The hose of a pool cleaner turns on a swivel pipe that is put in from below, and something has to stop the pipe from dropping back. Heights are from the top of the washer on which this part runs.

- Pipe: 39 mm diameter at the washer; a groove of 38 mm diameter from 1.3 to 8.8 mm; above it a bead of 39 mm, narrowing to 38.6 mm at 12 mm.
- Washer: 45 mm outside diameter.
- A hose cuff of 44 mm outside diameter ends at 12.5 mm and should look continuous with this part.
- It goes on from above by hand and turns with the pipe.
- Downward push while the cuff is being fitted: 100 N.
- Pool water, sun, fine grit; no grease.
- 20,000 a year.

A plain snap ring answers this with no thread or clip. Moulded in acetal, it runs on the washer without grease, and a slit through one side lets it open over the bead unharmed and by hand.

Inside, a band of 38.1 to 38.3 mm diameter fills the pipe's groove and ends in a ledge just under the bead. To get there the ring must open over 39 mm, which is 0.9/38.1 = 2.4%. A wider mouth at the foot, 39.6 mm, starts it on the bead.

A closed hoop would be too stiff for that. Even if the pipe gave way by half, the ring's wall, 33 mm² in section, would stretch by 1.1% and pull with 33 × 0.011 × 2600 MPa = 940 N. It would then grip the bead with 2π × 940 = 5.9 kN, and at a friction of 0.2 take about 1.2 kN to push on, where a hand gives some 150 N. So the ring is slit through at one place, 1.5 mm wide at the top and 1.8 mm at the foot, which lets the slit draw from the mould. It opens by bending and goes on with less than 50 N. The bead's underside is nearly flat, rising 0.1 mm in 0.5 mm, so a push of 100 N on the cuff spreads the ring with 20 N at most; friction under the bead and on the washer can hold it with 2 × 20 N.

The ledge reaches 0.45 mm under the bead. A push of 100 N bears on (π × 38.5 − 1.6) × 0.45 = 54 mm², the slit taken off, or 1.9 MPa. Because the band is about 6 mm tall, the ring can't roll off the bead easily.

Above the ledge the bore opens to clear the bead. The outside is 44 mm and the ring is 12.1 mm high, so it fills the space up to the cuff, is flush with it and leaves a 0.4 mm gap.

CAD program (build123d, mm):

```python
"""Swivel ring. It snaps under the pipe's bead; the washer's top, on which it runs, is at z = 59.5."""

from build123d import *

NECK_Z = 58
SWIVEL_D = 39
SWIVEL_BEAD_Z = 68.3
WASHER, RING_D, RING_TOP = 1.5, 44, 71.6
SLIT, SLIT_FOOT = 1.5, 1.8  # width at the top and, with draft, at the foot


def outline(*points):
    """A face through points; a pair of points in place of one is an arc through the first to the second."""
    edges, last = [], Vector(points[0])
    for point in (*points[1:], points[0]):
        arc = isinstance(point[0], tuple)
        end = Vector(point[1] if arc else point)
        if (end - last).length > 1e-6:
            edges.append(Edge.make_three_point_arc(last, point[0], end) if arc else Edge.make_line(last, end))
        last = end
    face = Face(Wire(edges))
    return face if face.normal_at().Z > 0 else -face


def half_section(*points):
    """The sketch of a round feature, through (r, z) points."""
    return Plane.XZ * outline(*points)


r, foot, bead = SWIVEL_D / 2, NECK_Z + WASHER, SWIVEL_BEAD_Z
with BuildPart() as ring:
    revolve(half_section((r + 0.3, foot), (RING_D / 2 + 0.15, foot), (RING_D / 2, RING_TOP - 0.5), (RING_D / 2 - 0.5, RING_TOP),
                         (r + 0.15, RING_TOP), (r + 0.1, bead - 0.05), (r - 0.45, bead - 0.05), (r - 0.35, foot + 2.5), (r + 0.05, foot + 1.3)))
    # Slit through at one place, the ring opens by bending and goes on by hand.
    extrude(Plane.XZ * outline((-SLIT_FOOT / 2, foot), (SLIT_FOOT / 2, foot), (SLIT / 2, RING_TOP), (-SLIT / 2, RING_TOP)), RING_D,
            mode=Mode.SUBTRACT)

result = ring.part
```
